Two gas lines have to pass through one hole in the base of a cryopump's vacuum vessel. Please design the fitting that hangs there. Warm nitrogen goes up through it in a slim tube, and released gas is pumped out round that tube.

Heights are from the vessel's inner floor:

- **Base plate:** 19.1 mm hole, from 0 to -11 mm.
- **Purge tube:** 6.35 mm outside, upright on the fitting's axis, lower end at -78.5 mm.
- **Roughing stub:** 14 mm bore, 18 mm neck, at right angles, axis at -49 mm.
- **Nitrogen supply:** 3/8 inch compression fitting from below, with a 9/16-20 nut.

Up to 0.2 litre of melt water lies on the floor and must leave this way. The inside sees high vacuum, nitrogen at up to 65 °C and at most 20 kPa gauge. The nut is tightened on the installed pump. We build 300 a year.

The two gas paths must stay apart, yet share a 19 mm body. I turn it in one piece from 304L bar, which resists the melt water and welds to the base.

The upper bore is 15 mm, which leaves a 2 mm wall. Round the tube it gives π/4 × (15² - 6.35²) = 145 mm², close to the stub's 154 mm². But this ring is only 4.3 mm wide, so in laminar flow it passes about a quarter of what the same length of stub does. The ring, not the stub, limits the pumping. You set no pumping time, so I keep the 2 mm wall. Its mouth is flush with the vessel floor, so melt water runs in. The bore ends only 2 mm below the side port, so little water stays behind.

Below that, a 6.45 mm bore holds the tube over 20.5 mm. The 0.1 mm of play takes braze, which also seals the two paths apart.

The lower end has the 9/16-20 thread, a ferrule cone and a socket 9.5 mm deep for the 3/8 inch tube. A 21 mm hexagon takes a second spanner, which keeps the nut's torque off the weld.

The model, in CadQuery:

```python
"""Purge tee, drawn upwards from its lower end, which is 88 mm below the vessel's inner floor.

Constants that end in _Z are heights on the whole pump, where that floor is at 180.
"""

import cadquery as cq

BRAZE = 0.1
AXIS_Z = 86
CASE_TOP = 44
PLATE_Z = AXIS_Z + CASE_TOP
PLATE_T = 30
WARM_Z = PLATE_Z + PLATE_T
WARM_T = 9
BASE_Z = WARM_Z + WARM_T
BASE_T = 11
TEE_Z, TEE_D, TEE_BORE, TEE_NIPPLE, TEE_THREAD = 92, 19, 15, 14, (14.29, 1.27)  # 3/8 inch compression end, 9/16-20
TEE_FLATS, TEE_COLLAR, TEE_FLOOR = 21, 6, 30
TEE_L = BASE_Z + BASE_T - TEE_Z
PURGE_D = 6.35
PURGE_SEAT = 9.5
ROUGH_Z = 131
STUB_BORE = 14


def turned(*outline):
    """Revolves an outline of (diameter, z)."""
    points = [(d / 2, z) for d, z in outline]
    return cq.Workplane("XZ").polyline(points).close().revolve(360, (0, 0, 0), (0, 1, 0))


def groove(root, d, start, end):
    return turned((root, start), (d + 1, start), (d + 1, end), (root, end))


thread = TEE_THREAD[0]
collar = (
    cq.Workplane("XY", origin=(0, 0, TEE_NIPPLE))
    .polygon(6, TEE_FLATS, circumscribed=True)
    .extrude(TEE_COLLAR)
    .rotate((0, 0, 0), (0, 0, 1), 30)
)
stub = cq.Workplane("XZ", origin=(0, 0, ROUGH_Z - TEE_Z)).circle(STUB_BORE / 2).extrude(TEE_D)

tee = (
    turned((0, 0), (thread - 1.6, 0), (thread, 0.8), (thread, TEE_NIPPLE), (TEE_D, TEE_NIPPLE), (TEE_D, TEE_L), (0, TEE_L))
    .union(collar)
    .cut(groove(thread - 2, thread, TEE_NIPPLE - 3, TEE_NIPPLE))
    .cut(turned((0, 0), (11.4, 0), (9.6, 2.5), (9.6, PURGE_SEAT), (0, PURGE_SEAT)))  # ferrule cone and tube seat
    .cut(cq.Workplane("XY").circle((PURGE_D + BRAZE) / 2).extrude(TEE_L))
    .cut(cq.Workplane("XY", origin=(0, 0, TEE_FLOOR)).circle(TEE_BORE / 2).extrude(TEE_L - TEE_FLOOR))
    .cut(stub)
)

result = tee
```
